This is the face onto which users bolt their tools: ISO 9409-1-50-4-M6, with its Ø63 spigot, Ø31.5 recess, four M6 on Ø50 and Ø6 pin hole.

Behind it is a force sensor, and all load must enter that sensor through its hub. The hub is Ø30, with a Ø8 centre hole, four clearance holes for M5 on Ø19 at 45°, and two Ø5 pins on Ø21 at 0° and 180°, 12 mm long, half in each part. The tool face lies 12.55 mm in front of the hub's face.

The sensor's outer rim forms a Ø64.2 pocket, 6 mm deep, round the hub. Dust must stay out of it, without a stiff link that falsifies the reading. In a crash this part should land on the pocket's floor, level with the hub, after 0.15 mm.

Torque is 54 Nm in work, 121 Nm when the wrist brake slips. Tools are changed often. 600 a year, IP54.

The hub must be the only contact, so the back has a Ø30 pad that stands 0.15 mm proud. The rest of the back floats over the pocket's floor and lands there in a crash, before the sensor is bent too far.

Round the Ø63 edge there is 0.6 mm of air. A groove holds a 2 mm O-ring, which shuts out dust but is soft enough to leave the force with the hub.

A short Ø8 pilot centres the flange. Torque goes through the two pins: 121 Nm over 21 mm is 5.8 kN each, and on 5 x 6 mm that presses with about 190 MPa. That, and M6 threads that are used often, call for 7075-T6. The pin holes are reamed together with the sensor.

Screws from the sensor's side go into M5 threads in the 6.55 mm web behind the recess. The M6 threads are 8.5 mm deep and stay blind, so no dirt gets through. Spigot, recess and pad are turned; the holes follow on the mill.

The model, in OpenSCAD:

```openscad
// Tool flange. The hub's face is z = -42, and the tool face looks toward -z at z = -54.55; z = 0 lies behind the sensor, in the arm.

$fn = 96;
eps = 0.01;

TOOL_REACH = 116.55;
DRILL_POINT = 140;
OUT = 62;
TOOL_FACE = OUT - TOOL_REACH;

// ISO 9409-1-50-4-M6
ISO_CIRCLE = 50;
ISO_SPIGOT = 63;
ISO_RECESS = 31.5;
ISO_DEPTH = 6;
ISO_PIN = 6;

SENSOR_HUB = -42;
HUB = 30;
HUB_CIRCLE = 19;
HUB_PILOT = 8;
// sensor and flange are screwed together, and reamed as a pair
HUB_DOWEL = 5;
HUB_DOWELS = 21;
TOOL_THREAD = 8.5;
FLANGE_SEAL = [61, 2];
FLANGE_SEAL_Z = -45.2;
OVERLOAD_GAP = 0.15;  // the flange's rim lands on the sensor at 135 N m; the spokes would yield at 240
TOOL_SOCKET_AT = 90;

RECESS_FLOOR = TOOL_FACE + ISO_DEPTH;
EDGE = 0.5;
RIM_EDGE = 0.3;


module circle_of(count, diameter, z = 0, first = 0) {
    for (k = [0 : count - 1])
        rotate([0, 0, first + k * 360 / count])
            translate([diameter / 2, 0, z])
                children();
}

// A blind hole from its mouth at z = 0, with the drill's point beyond its depth.
module drilled(d, depth) {
    rotate_extrude()
        polygon([
            [0, -eps],
            [d / 2, -eps],
            [d / 2, depth],
            [0, depth + d / 2 / tan(DRILL_POINT / 2)]
        ]);
}

// deeper: the tap drill's lead
module tapped(d, depth, pitch, deeper) {
    translate([0, 0, -eps])
        cylinder(d = d, h = depth + eps);
    drilled(d - pitch, depth + deeper);
}

module reamed(d, depth) {
    drilled(d, depth + 1);
}

module through(d) {
    translate([0, 0, -eps])
        cylinder(d = d, h = SENSOR_HUB - RECESS_FLOOR + 2 * eps);
}

module tool_flange_profile() {
    pilot = HUB_PILOT / 2 - 0.015;
    r = ISO_SPIGOT / 2;
    recess = ISO_RECESS / 2;
    groove = FLANGE_SEAL[0] / 2;
    side = 0.7 * FLANGE_SEAL[1];
    rim = SENSOR_HUB - OVERLOAD_GAP;
    top = SENSOR_HUB + 3;

    polygon([
        [0, RECESS_FLOOR],
        [recess, RECESS_FLOOR],
        [recess, TOOL_FACE + EDGE],
        [recess + EDGE, TOOL_FACE],
        [r - EDGE, TOOL_FACE],
        [r, TOOL_FACE + EDGE],
        [r, FLANGE_SEAL_Z - side],
        [groove, FLANGE_SEAL_Z - side],
        [groove, FLANGE_SEAL_Z + side],
        [r, FLANGE_SEAL_Z + side],
        [r, rim - RIM_EDGE],
        [r - RIM_EDGE, rim],
        [HUB / 2 + 0.6, rim],
        [HUB / 2, SENSOR_HUB],
        [pilot, SENSOR_HUB],
        [pilot, top - EDGE],
        [pilot - EDGE, top],
        [0, top]
    ]);
}

module tool_flange_holes() {
    // tool
    circle_of(4, ISO_CIRCLE, TOOL_FACE, 45)
        tapped(6, TOOL_THREAD, pitch = 1, deeper = 1.6);

    // dowels
    circle_of(2, HUB_DOWELS, RECESS_FLOOR)
        through(HUB_DOWEL);

    // pin
    circle_of(1, ISO_CIRCLE, TOOL_FACE, TOOL_SOCKET_AT)
        reamed(ISO_PIN, 6.5);

    // hub
    circle_of(4, HUB_CIRCLE, RECESS_FLOOR, 45)
        through(5);
}

difference() {
    rotate_extrude()
        tool_flange_profile();
    tool_flange_holes();
}
```
